A stirring shaft, 16 mm across with a PTFE surface, turns at up to 450 rpm in this bush, which keeps it on the axis above a glass flask. The bush lives in a steel housing bored 24 mm, in a space 79 mm long between two screwed caps with 21.5 mm openings. An M4 screw reaches in from the side, 36 mm above the lower cap. The shaft may lean 2.9° in any direction without binding, yet have no more than 0.5 mm of play. One-sided drag on the paddle can press it sideways with 60 N. It runs dry, at room temperature, and users must be able to replace it. Yearly need: 300, plus spares.

Lean and play pull against each other. A 16.5 mm bore over the full length would bind at 0.4°. So I keep that bore only on a short land in the middle and open both ends to 20.5 mm. After the drill's conical ends the land is about 8.6 mm long, which allows some 3.2° of lean.

Acetal runs dry against PTFE and turns cleanly from rod. At 60 N the land sees 60 / (16 x 8.6) = 0.44 MPa. At 450 rpm the shaft rubs at 0.38 m/s, and 0.44 x 0.38 = 0.17 MPa m/s is more than plain acetal or PTFE stands dry for long. The shaft's PTFE is the softer and wears first, and its flakes can fall towards the flask. A new bush does not cure that: stop when the paddle drags to one side, look at the shaft often, and renew it once it is grooved. The bush wears too, so I make it easy to change. It is 23.9 mm across and 78.5 mm long, and slips in with a little play all round. Its plain outside gives the side screw a place to press and stop it turning.

The part in FreeCAD (millimetres):

```python
"""Steady bush."""

from math import radians, tan
import FreeCAD as App
import Part
from FreeCAD import Vector

SLIDE = 0.1  # the housing's bore over the bush
STEADY_UP = 29
STEADY_DOWN = 66
LID_SPIGOT = 8
BUSH_D, BUSH_PLAY, BUSH_LAND, BUSH_RELIEF = 24, 0.5, 11, 20.5  # its short land lets the shaft lean 3 degrees
BUSH_L = STEADY_UP + STEADY_DOWN - 2 * LID_SPIGOT - 0.5
SHAFT_D = 16


def drilled(shape, place, down, d, depth):
    """A blind hole that ends in the drill's point, down from place."""
    shape = shape.cut(Part.makeCylinder(d / 2, depth, place, down))
    return shape.cut(Part.makeCone(d / 2, 0, d / 2 / tan(radians(59)), place + down * depth, down))


def rod(d, length, edge=1):
    bar = Part.makeCylinder(d / 2, length)
    return bar.makeChamfer(edge, [e for e in bar.Edges if isinstance(e.Curve, Part.Circle)])


bush = rod(BUSH_D - SLIDE, BUSH_L, 0.5)
bush = bush.cut(Part.makeCylinder((SHAFT_D + BUSH_PLAY) / 2, BUSH_L))
for end, down in ((Vector(0, 0, BUSH_L), Vector(0, 0, -1)), (Vector(0, 0, 0), Vector(0, 0, 1))):
    bush = drilled(bush, end, down, BUSH_RELIEF, (BUSH_L - BUSH_LAND) / 2)

result = bush
Part.show(result)
```
